- Bottom plate of the lift frame in a SCARA robot's outer arm. Datum: ball screw axis, x towards the quill, height 0 at the underside.
- It stands on two rails with M5 threads at x = −14 and −1, y = ±41 mm, and 4 mm dowels at x = +11, y = ±41.
- Ball screw: two angular contact bearings 10 × 26 × 8 mm, clamped from above by a cap with four M3 screws on a 34 mm circle. The screw runs on down to a pulley. Peak thrust 510 N.
- Guide rods, 12 mm, at x = +23, y = ±32, with M5 threads in their ends. The carriage comes down to 25 mm, onto 5 mm buffers round the rods.
- Quill, 18 mm, passes at x = +42. Its pulley, under the plate, has a 5 mm gauge hole, which stands at x = +23.6, y = +15.4 mm (left, looking towards the quill) when the quill's rotation is at zero.
- An upright is screwed to the rear side, at x = −22: M5, y = ±34, height 11. Its two belt-tensioning screws, at y = ±23, height 8.5, must be turned from the front.
- 500 a year.

Screw and rods must stand parallel, so their seats are all bored from the top, in one clamping, in a milled 6061-T6 plate.

The bearing pair sets the thickness. It is 16 mm high and sits 15.7 mm deep, 0.3 mm proud, so that the cap really clamps the rings. A 4.3 mm ledge with a 22 mm hole remains below: 20 mm in all, which also meets the buffers' height.

The rods stand in 12 mm seats, 8 mm deep, and are pulled down by M5 screws from below, with heads sunk 6 mm. The plate is 93 mm wide to cover both rails, and 59 mm long. Its front edge has a round notch of 26 mm that clears the quill by 4 mm.

Two 6 mm passages run from front to rear, in line with the tensioning screws, so a long key reaches them with the frame in place. A reamed 5 mm hole takes a gauge pin for setting the quill's rotation.

CAD program (build123d, mm):

```python
"""Screw deck. Here x counts from the elbow's axis: the ball screw stands at x = 208, the quill at x = 250."""

import math
from typing import NamedTuple
from build123d import *

UP, DOWN = (0, 0, 1), (0, 0, -1)
FORWARD = (1, 0, 0)
PITCH = {3: 0.5, 4: 0.7, 5: 0.8, 6: 1, 8: 1.25, 10: 1.5}
CLEAR = {3: 3.4, 4: 4.5, 5: 5.5, 6: 6.6, 8: 9, 10: 11}
HEAD_BORE = {4: 8, 5: 10, 6: 11, 8: 15, 10: 17.5}
DRILL_POINT = 140
LEAD_IN = 0.5
REAM_STOCK = 0.2
SLIP = 0.02


class Holes(NamedTuple):
    """Like holes: their mouths, the way they are drilled, and their sizes."""
    points: list
    way: tuple
    d: float
    depth: float
    through: bool = True
    pitch: float = 0
    bore: tuple = (0, 0)
    sink: float = 0
    ream: bool = False
    point: float = DRILL_POINT

    @property
    def drill_d(self):
        return round(self.d - self.pitch - REAM_STOCK * self.ream, 1)

    @property
    def drill_depth(self):
        return self.depth if self.through else self.depth + (0.6 if self.ream else math.ceil(3 * self.pitch) or 1)


def tapped(size, points, way, depth, through=False, pitch=0):
    return Holes(points, way, size, depth, through, pitch or PITCH[size])


def passing(size, points, way, depth, sunk=0):
    """Clearance holes, counterbored to the depth sunk."""
    return Holes(points, way, CLEAR[size], depth, bore=(HEAD_BORE[size], sunk) if sunk else (0, 0))


def reamed(d, points, way, depth, through=False):
    return Holes(points, way, d, depth, through, ream=True)


def polar(r, angle):
    return r * math.cos(math.radians(angle)), r * math.sin(math.radians(angle))


def circle_of(pcd, count, start=0, x=0):
    return [(x + u, v) for u, v in (polar(pcd / 2, start + 360 * k / count) for k in range(count))]


def pairs(*points):
    """Each point and its mirror image across the middle plane."""
    return [(x, side * y) for x, y in points for side in (1, -1)]


def at_z(z, points):
    return [(x, y, z) for x, y in points]


def mouths(holes, sunk=0):
    """A place at each hole, with z pointing out of it."""
    way = Vector(holes.way)
    return [Plane(Vector(p) + way * sunk, z_dir=-way).location for p in holes.points]


def chamfered(profile):
    """The (r, z) corners of a turned profile; a third number is that corner's chamfer."""
    corners = []
    for k, (r, z, *size) in enumerate(profile):
        if not size:
            corners.append((r, z))
            continue
        for other in (profile[k - 1], profile[(k + 1) % len(profile)]):
            step = size[0] / math.dist((r, z), other[:2])
            corners.append((r + (other[0] - r) * step, z + (other[1] - z) * step))
    return [p for p, before in zip(corners, [corners[-1], *corners]) if math.dist(p, before) > 1e-6]


def section(profile):
    with BuildSketch(Plane.XZ) as half:
        with BuildLine():
            Polyline(chamfered(profile), close=True)
        make_face()
    return half.sketch


def cutter(profile):
    with BuildPart(mode=Mode.PRIVATE) as tool:
        revolve(section(profile), Axis.Z)
    return tool.part


def drill(*patterns):
    """Cuts hole patterns from the piece that is being built."""
    for h in patterns:
        r, (bore_d, bore_depth) = h.d / 2, h.bore
        if bore_d:
            wall = [(bore_d / 2, 0), (bore_d / 2, -bore_depth), (r, -bore_depth)]
        else:
            wall = [(h.sink / 2, 0), (r, r - h.sink / 2)] if h.sink else [(r, 0)]
        wall = [(0, 0.5), (wall[0][0], 0.5), *wall[bool(bore_d) or not h.sink:]]
        if h.through:
            wall += [(r, -h.depth - 0.5), (0, -h.depth - 0.5)]
        else:
            core = h.drill_d / 2
            wall += [(r, -h.depth), (core, -h.depth)] if h.pitch or h.ream else []
            wall += [(core, -h.drill_depth), (0, -h.drill_depth - core / slope(h.point / 2))]
        tool = cutter(wall)
        with Locations(*mouths(h)):
            add(tool, mode=Mode.SUBTRACT)


def recess(steps, x, z, way, y=0):
    """Cuts a stepped bore, (diameter, depth) from the face at z, with a lead-in on each step."""
    wall, last = [(0, 1), (steps[0][0] / 2 + LEAD_IN, 1)], 0
    for d, depth in steps:
        wall += [(d / 2 + LEAD_IN, -last), (d / 2, -last - LEAD_IN), (d / 2, -depth)]
        last = depth
    tool = cutter([*wall, (0, -last)])
    with Locations(Plane((x, y, z), z_dir=-Vector(way))):
        add(tool, mode=Mode.SUBTRACT)


def slope(angle):
    return math.tan(math.radians(angle))


OUTER_ARM = 250
ZERO_PIN = 5
CLAMP_GAP = 0.3  # bearing pairs stand so far proud, so that their caps clamp the rings
MOTOR_FLANGE = 7
SEAT_DOWEL = 4
SCREW_X = 208
RAIL_Y = 41
MOTOR_PLATE = (64, 94, 5)
DECK_BOLTS = pairs((194, RAIL_Y), (207, RAIL_Y))
DECK_DOWELS = pairs((219, RAIL_Y))
ROLL_ZERO = polar(24, 140)
SCREW_BEARING = (10, 26, 8)
BUSHING = (12, 21, 30)
RODS, ROD_D, ROD_SEAT = pairs((231, 32)), BUSHING[0], 8
DECK_X, DECK_W, DECK_T = (186, 245), 93, 20
CAP_PCD = 34
UPRIGHT_FOOT_Y = 34
DECK_RECESS = [(SCREW_BEARING[1], 2 * SCREW_BEARING[2] - CLAMP_GAP), (22, DECK_T + 1)]
DECK_BOLT_HOLES = passing(5, at_z(DECK_T, DECK_BOLTS), DOWN, DECK_T)
DECK_DOWEL_HOLES = reamed(SEAT_DOWEL + SLIP, at_z(DECK_T, DECK_DOWELS), DOWN, DECK_T, through=True)
DECK_ZERO_HOLE = reamed(ZERO_PIN, [(OUTER_ARM + ROLL_ZERO[0], ROLL_ZERO[1], DECK_T)], DOWN, DECK_T, through=True)
DECK_ROD_BOLTS = passing(5, at_z(0, RODS), UP, DECK_T - ROD_SEAT, sunk=6)
DECK_CAP_TAPS = tapped(3, at_z(DECK_T, circle_of(CAP_PCD, 4, 45, SCREW_X)), DOWN, 7)
DECK_UPRIGHT_TAPS = tapped(5, [(DECK_X[0], s * UPRIGHT_FOOT_Y, 11) for s in (1, -1)], FORWARD, 10)
JACK_Y = 23
JACK_Z = MOTOR_PLATE[2] + MOTOR_FLANGE / 2
DECK_JACK_WAYS = Holes([(DECK_X[0], s * JACK_Y, JACK_Z) for s in (1, -1)], FORWARD, 6, DECK_X[1] - DECK_X[0])


def seats(points, z, way, d, depth):
    for x, y in points:
        recess([(d, depth)], x, z, way, y)


def bracket_outline(half, notch):
    """A plate that ends at the quill in a round notch."""
    with BuildSketch(mode=Mode.PRIVATE) as outline:
        Polygon(*[(x, -y) for x, y in half], *half[::-1], align=None)
        fillet(outline.vertices().filter_by(lambda p: p.X > half[0][0] and abs(p.Y) < half[-1][1]), 9)
        fillet(outline.vertices().filter_by(lambda p: p.X in (half[0][0], half[-1][0])), 2)
        with Locations((OUTER_ARM, 0)):
            Circle(notch / 2, mode=Mode.SUBTRACT)
    return outline.sketch


def deck_outline():
    return bracket_outline([(x, DECK_W / 2) for x in DECK_X], 26)


with BuildPart() as deck:
    extrude(deck_outline(), DECK_T)
    recess(DECK_RECESS, SCREW_X, DECK_T, DOWN)
    seats(RODS, DECK_T, DOWN, ROD_D, ROD_SEAT)
    drill(DECK_BOLT_HOLES, DECK_DOWEL_HOLES, DECK_ZERO_HOLE, DECK_ROD_BOLTS, DECK_CAP_TAPS, DECK_UPRIGHT_TAPS, DECK_JACK_WAYS)

result = deck.part
```
